We need the flexible, stationary gear of a strain wave drive. Zero is the face of the fixed ring that it is clamped to; distances run forward. An internal gear, module 0.5, 202 teeth, 103.7 at the tips and 105.3 at the roots, lies from 29 to 46, and must move on by two teeth for each turn of the cam. The cam's ball bearing, 100 outside and 15 wide, lies from 29 to 44 and presses your part out by 0.55 mm at two lobes and in by as much between them, at 2,000 r/min. The middle must stay open for a 95 mm bearing boss from behind, whose plate centres in your part on 138. Twelve M6 screws (from 0°), six M4 (from 45°) and two 4 mm dowels (75° and 255°) pass on a 158 circle, the dowels 158 ± 0.04 apart. Torque is 484 N m, rarely 1,400. It runs in grease. 400 a year, no forging dies.

Two teeth a turn against 202 means 200 teeth. The open middle calls for a hat: a toothed sleeve, a diaphragm running outward, and a brim 4 mm thick to clamp.

Sleeve and diaphragm are 0.5 thick, so that they bend easily. In shear the sleeve sees 2T / (π × 100.5² × 0.5) = 61 MPa at 484 N m and 176 at 1,400. Radii of 2.5 outside and 3 inside carry the same wall round the knee, where bending and torque meet.

Without a forging die I start from tempered 42CrMo4 hollow bar. The brim is drilled while the blank is thick. Then the wall is thinned and the teeth are hobbed on a mandrel. Pressed oval, the sleeve flares, so the teeth are cut on a one-degree cone. With tips at 103.78 they mesh 0.6 deep at the lobes.

One dowel has a round hole. The other has a radial slot, 4 × 5, which takes up the scatter in their distance.

The model, in FreeCAD:

```python
"""Flexspline. The wave generator springs its toothed end into the circular spline; it is drawn round, as it is made.

Here z runs rearward, and the face clamped to the fixed ring, the brief's zero, lies at z = 54.
"""

import math
import FreeCAD as App
import Part
from FreeCAD import Vector

BAND_D = 169.5
Z_BRIM = 54
Z_PLATE = 58
EDGE = 0.5
SEAM = 0.3
FIXED_PCD, FIXED_HOLE = 158, 6.6  # size 40 gear housing: 12 x M6 on 158


def spaced(count, first=0.0):
    return [first + k * 360 / count for k in range(count)]


FIXED_ANGLES = spaced(12)
HOUSING_SCREWS = spaced(6, 45)
GEAR_DOWELS = spaced(2, 75)
CLEAR = {2.5: 2.7, 3: 3.4, 4: 4.5}
DOWEL_D = 4
DOWEL_SLOT_L = 5  # one dowel places the flexspline by a round hole, the other clocks it by a radial slot, H8 across
BRIM_BORE = 138
MODULE = 0.5
FLEX_TEETH = 200
PRESSURE_ANGLE = 20
SHIFT, TOOTH_CONE = 2.77, 1  # the sprung sleeve flares by this angle, so the shift grows from its open end toward the brim
FLEX_BORE, FLEX_WALL, FLEX_TIP_D, FLEX_KNEE = 100, 0.5, 103.78, 2.5
Z_FLEX, Z_TEETH_END, TEETH_RAMP = 9, 24, 4


def plain(d, z0, z1, edge=SEAM):
    return [(d, z0, edge), (d, z1, edge)]


FLEX_D = FLEX_BORE + 2 * FLEX_WALL
FLEXSPLINE = ([(FLEX_TIP_D, Z_FLEX), (FLEX_TIP_D, Z_TEETH_END), (FLEX_D, Z_TEETH_END + TEETH_RAMP),
               (FLEX_D, Z_BRIM, -FLEX_KNEE), *plain(BAND_D, Z_BRIM, Z_PLATE, EDGE)],
              [(FLEX_BORE, Z_FLEX, SEAM), (FLEX_BORE, Z_BRIM + FLEX_WALL, -FLEX_KNEE - FLEX_WALL),
               (BRIM_BORE, Z_BRIM + FLEX_WALL, -1), (BRIM_BORE, Z_PLATE, SEAM)])


def polar(r, angle, z):
    return Vector(r * math.cos(math.radians(angle)), r * math.sin(math.radians(angle)), z)


def on_circle(pcd, angles, z):
    return [polar(pcd / 2, a, z) for a in angles]


def half_section(outside, inside):
    """The face that a turned piece is revolved from."""
    corners = [*outside, *reversed(inside)]
    points = [Vector(c[0] / 2, 0, c[1]) for c in corners]
    ends, breaks = [], []
    for i, (p, corner) in enumerate(zip(points, corners)):
        size = corner[2] if len(corner) == 3 else 0
        if not size:
            ends.append((p, p))
            breaks.append(None)
            continue
        # a positive size is a chamfer, a negative one a fillet; these corners are all square
        back = (points[i - 1] - p).normalize() * abs(size)
        ahead = (points[(i + 1) % len(points)] - p).normalize() * abs(size)
        a, b = p + back, p + ahead
        ends.append((a, b))
        if size > 0:
            breaks.append(Part.LineSegment(a, b).toShape())
        else:
            middle = p + (back + ahead) * (1 - math.sqrt(0.5))
            breaks.append(Part.Arc(a, middle, b).toShape())
    edges = []
    for i in range(len(points)):
        if breaks[i]:
            edges.append(breaks[i])
        edges.append(Part.LineSegment(ends[i][1], ends[(i + 1) % len(points)][0]).toShape())
    return Part.Face(Part.Wire(edges))


def holes(d, pcd, angles, z0, z1):
    """The cutters for a pattern of axial holes."""
    return [Part.makeCylinder(d / 2, z1 - z0, p) for p in on_circle(pcd, angles, z0)]


def shift_at(z):
    return SHIFT + (z - Z_FLEX) * math.tan(math.radians(TOOTH_CONE)) / MODULE


def flex_space(z):
    """The space between two flexspline teeth at z; each flank, 1 mm high, is the chord of its involute"""
    alpha = math.radians(PRESSURE_ANGLE)
    base, root, top = MODULE * FLEX_TEETH * math.cos(alpha), MODULE * (FLEX_TEETH + 2 * shift_at(z) - 2.5), FLEX_TIP_D + 0.04

    def half_tooth(d):
        roll = math.acos(base / d)
        return math.degrees((math.pi / 2 + 2 * shift_at(z) * math.tan(alpha)) / FLEX_TEETH + math.tan(alpha) - alpha - math.tan(roll) + roll)

    points = [polar(d / 2, half_tooth(d), z) for d in (root, top)] + [polar(d / 2, 360 / FLEX_TEETH - half_tooth(d), z) for d in (top, root)]
    return Part.makePolygon(points + points[:1])


def dowel_slot():
    """The flexspline's slot for the second dowel; it points at the first."""
    r = DOWEL_D / 2
    x0 = FIXED_PCD / 2 - (DOWEL_SLOT_L - DOWEL_D) / 2
    x1 = FIXED_PCD / 2 + (DOWEL_SLOT_L - DOWEL_D) / 2
    a, b = Vector(x0, -r, Z_BRIM), Vector(x1, -r, Z_BRIM)
    c, d = Vector(x1, r, Z_BRIM), Vector(x0, r, Z_BRIM)
    outline = Part.Wire([
        Part.LineSegment(a, b).toShape(),
        Part.Arc(b, Vector(x1 + r, 0, Z_BRIM), c).toShape(),
        Part.LineSegment(c, d).toShape(),
        Part.Arc(d, Vector(x0 - r, 0, Z_BRIM), a).toShape(),
    ])
    slot = Part.Face(outline).extrude(Vector(0, 0, Z_PLATE - Z_BRIM))
    return slot.rotated(Vector(0, 0, 0), Vector(0, 0, 1), GEAR_DOWELS[1])


space = Part.makeLoft([flex_space(z) for z in (Z_FLEX - 1, Z_TEETH_END + TEETH_RAMP)], True, True)

spline = half_section(*FLEXSPLINE).revolve(Vector(0, 0, 0), Vector(0, 0, 1), 360)
spline = spline.cut([
    *holes(FIXED_HOLE, FIXED_PCD, FIXED_ANGLES, Z_BRIM, Z_PLATE),
    *holes(CLEAR[4], FIXED_PCD, HOUSING_SCREWS, Z_BRIM, Z_PLATE),
    *holes(DOWEL_D, FIXED_PCD, GEAR_DOWELS[:1], Z_BRIM, Z_PLATE),
    dowel_slot(),
])
spline = spline.cut([space.rotated(Vector(0, 0, 0), Vector(0, 0, 1), a) for a in spaced(FLEX_TEETH)])

result = spline.removeSplitter()
Part.show(result)
```
